Two stops in a robot's linkage need a soft block each, and one design should serve both. 600 a year.

Stop A has a flat iron seat 200 mm long and 88 mm wide, its long edges rounded by 8 mm. A drum of 158 mm radius comes down on it 135 mm from the seat's lower end. Stop B has a flat seat 160 mm long and 90 mm wide, its two ends rounded by 4 mm. A round eye of 46 mm radius lands 55 mm from its lower end, centred 32 mm from one long side. Two lugs of 48 mm radius, 56 mm apart, flank the eye and move with it. A corner on one lug stands out to 50 mm from the eye's centre, toward the seat. Both strikers overlap the block over about 48 mm of width.

At the end of permitted travel, the drum is still 23 mm from its seat and the eye 21 mm. The block must not be touched before then, and must catch soon after. The force reaches 47 kN. Expect oil, grease and 5 to 45 °C. It must be replaceable from the front.

A moulded block of oil-resistant NBR, 90 Shore A, gives a firm stop without metal on metal. At 16 mm thick, it leaves 7 mm to the drum and 5 mm to the eye, so neither touches it in normal travel. Centred on the eye's width, its face reaches 1 mm under each lug, with 3 mm to one and only 1 mm to the other's corner: the lugs touch its edges first, but also only past normal travel. The 1 mm must be checked on the cast lug, and its corner ground back if it touches sooner.

One block fits both places because its screws sit toward one end, 58 and 22 mm from the middle. It is mounted with its free half under the striker: the drum lands 50 mm past the middle and the eye 25 mm, at least 39 mm from the nearest screw pocket.

The two M8 screws sink 10 mm into the rubber, and 6 mm remains under them. The 10.5 mm holes grip steel sleeves that take the screws' clamping force. The base is 62 x 150 mm, and the sides taper by 2 mm so that the block leaves its mould. How far 47 kN squeezes it must be tested: once the eye sinks 12 mm into it, the lug's corner meets the iron seat beside it.

CAD program (CadQuery, mm):

```python
"""Rod buffer."""

import cadquery as cq

BUFFER_GRIP, LIMITER = 6, [(11, 0, 5.6), (15, 5.6, 7)]  # a steel sleeve takes the load of each screw
ROD_BUFFER = (62, 150, 16)
ROD_BUFFER_SCREWS = (-58, -22)


def centred(size, r):
    return cq.Sketch().rect(size[0], size[1]).vertices().fillet(r).reset()


def buffer(size, screws):
    """A block of 90 Shore A with drafted sides, on two M8 screws sunk into it."""
    length, width, height = size
    bottom = centred((length, width), 6)
    top = centred((length - 4, width - 4), 6).moved(cq.Location(cq.Vector(0, 0, height)))
    return (
        cq.Workplane("XY")
        .placeSketch(bottom, top)
        .loft(ruled=True)
        .faces(">Z")
        .workplane(origin=(0, 0, height))
        .pushPoints([(0, y) for y in screws])
        .cboreHole(LIMITER[0][0] - 0.5, 16, height - BUFFER_GRIP)
    )


result = buffer(ROD_BUFFER, ROD_BUFFER_SCREWS)
```
